- Lengthwise member along the foot of a van-like aluminium body's side frame. It runs low under the door and high over both wheels.
- x from the vehicle's middle, y from its centre line, z above the road, in mm.
- Ends: against the inner faces of the body's end uprights, at x ±1,121 where z is 674. The uprights lean 1.5°.
- Low cross tubes meet the side frame from z 540 to 570, at x 0 and ±400; high ones from z 644 to 674, beyond x ±566. The skins' seam climbs between x 432 and 566.
- Door posts stand on it at x ±970. Skirt posts hang from it at x ±344.
- A wall sheet is welded to its inner side at y 457. Outside, skins at y 487 are bonded on with 5 mm of adhesive.
- Load: 0.5 kN downward at x 0, with the body held at x ±400.
- 240 a year, jig-welded by hand.

A rail cut and mitred at each change of height would need four more welds, each softening the aluminium where the rail turns. One bent tube has none.

Between the wall sheet at 457 and the adhesive's face at 482 there are 25 mm, so the tube is 25 mm deep, 30 mm high and 2 mm thick. At mid-span 0.5 kN × 800 mm / 4 over 1,600 mm³ gives 62 MPa, which even welded 6061 bears.

The rail climbs 104 mm over a run of 134 mm, so each of the four bends is 37.8°. Their radius is 90 mm, three times the tube's height, and the tube is bent in the softer T4 state so that the thin wall follows, then aged to T6. About 108 mm stays straight between the two bends of a step, for the bender's clamp.

The ends are sawn square. Against the leaning uprights that leaves up to 0.8 mm at the lower edge, which the weld fills.

The welds shut the tube at both ends, and without a vent the heated air would blow through the last of the weld. So the tube has a 5 mm hole in its underside at x 200, drilled before it is welded in, which also drains it. The load's bending stress there is half that of mid-span, 31 MPa; even trebled at the hole's edge, to 94 MPa, welded 6061 bears it.

The model, in build123d:

```python
"""Waist rail. Drawn about y 0; on the vehicle its middle lies at y 469.5 on the left, and at y -469.5 on the right."""

from math import atan2, cos, degrees, hypot, radians, sin, tan
from build123d import *

X = Vector(1, 0, 0)
Z = Vector(0, 0, 1)
CUT = Mode.SUBTRACT
BEAD = 5
STEP_X = (432, 566)  # the waist seam climbs from the sill between these
ROOF_Z, ROOF_R, ROOF_ANGLE, CORNER_R, END_LEAN = 1455, 7500, 6.7, 370, 1.5


def polar(r, angle, centre=(0, 0)):
    return centre[0] + r * cos(radians(angle)), centre[1] + r * sin(radians(angle))


def tube_section(width, height, wall, radius):
    with BuildSketch() as sketch:
        RectangleRounded(width, height, radius)
        RectangleRounded(width - 2 * wall, height - 2 * wall, radius - wall, mode=CUT)
    return sketch.sketch.face()


def bent_tube(section, start, heading, toward, steps):
    """Box tube through the bender's steps: ("FEED", length), ("TURN", angle), ("BEND", angle, radius)."""
    face, lengths = Plane(start, toward, heading) * tube_section(*section), []
    point, heading, toward = Vector(start), Vector(heading), Vector(toward)
    for word, amount, *radius in steps:
        if word == "FEED":
            lengths.append(Solid.extrude(face, heading * amount))
            face, point = face.translate(heading * amount), point + heading * amount
        elif word == "TURN":
            toward = toward.rotate(Axis((0, 0, 0), heading), amount)
        else:
            hub, swing = point + toward * radius[0], Axis((0, 0, 0), heading.cross(toward))
            lengths.append(Solid.revolve(face, amount, Axis(hub, swing.direction)))
            face = face.rotate(Axis(hub, swing.direction), amount)
            heading, toward = heading.rotate(swing, amount), toward.rotate(swing, amount)
            point = hub - toward * radius[0]
    add(lengths[0].fuse(*lengths[1:], glue=True))


ROOF_CENTRE = (0, ROOF_Z - ROOF_R)
CORNER_CENTRE = polar(ROOF_R - CORNER_R, 90 - ROOF_ANGLE, ROOF_CENTRE)


def end_x(z, inset=0):
    """x of the leaning end at height z."""
    x, top = polar(CORNER_R - inset, END_LEAN, CORNER_CENTRE)
    return x + (top - z) * tan(radians(END_LEAN))


RAIL_Z = 510
RAIL_TOP = RAIL_Z + 30
DECK_Z = 659
SIDE_TUBE = (30, 30 - BEAD, 2, 3)  # under the bonded skins: it leaves room for the bead
FLOOR_Z, WAIST_R, ARCH_INSET = RAIL_TOP + 15, 90, 75
VENT, VENT_X = 5, 200  # lets the heated air out while the ends are welded shut, and drains the tube


def waist_steps():
    start, rise, run = end_x(DECK_Z + 15, ARCH_INSET + 15), DECK_Z - FLOOR_Z, STEP_X[1] - STEP_X[0]
    angle = degrees(atan2(rise, run))
    knee = WAIST_R * tan(radians(angle / 2))
    step = [("FEED", start - STEP_X[1] - knee), ("BEND", angle, WAIST_R), ("FEED", hypot(rise, run) - 2 * knee), ("TURN", 180), ("BEND", angle, WAIST_R)]
    return (-start, 0, DECK_Z), X, -Z, [*step, ("FEED", 2 * (STEP_X[0] - knee)), *step[::-1]]


with BuildPart() as part:
    bent_tube(SIDE_TUBE, *waist_steps())
    add(Solid.make_cylinder(VENT / 2, 20, Plane((VENT_X, 0, FLOOR_Z - 20))), mode=CUT)  # through the underside only

result = part.part
```
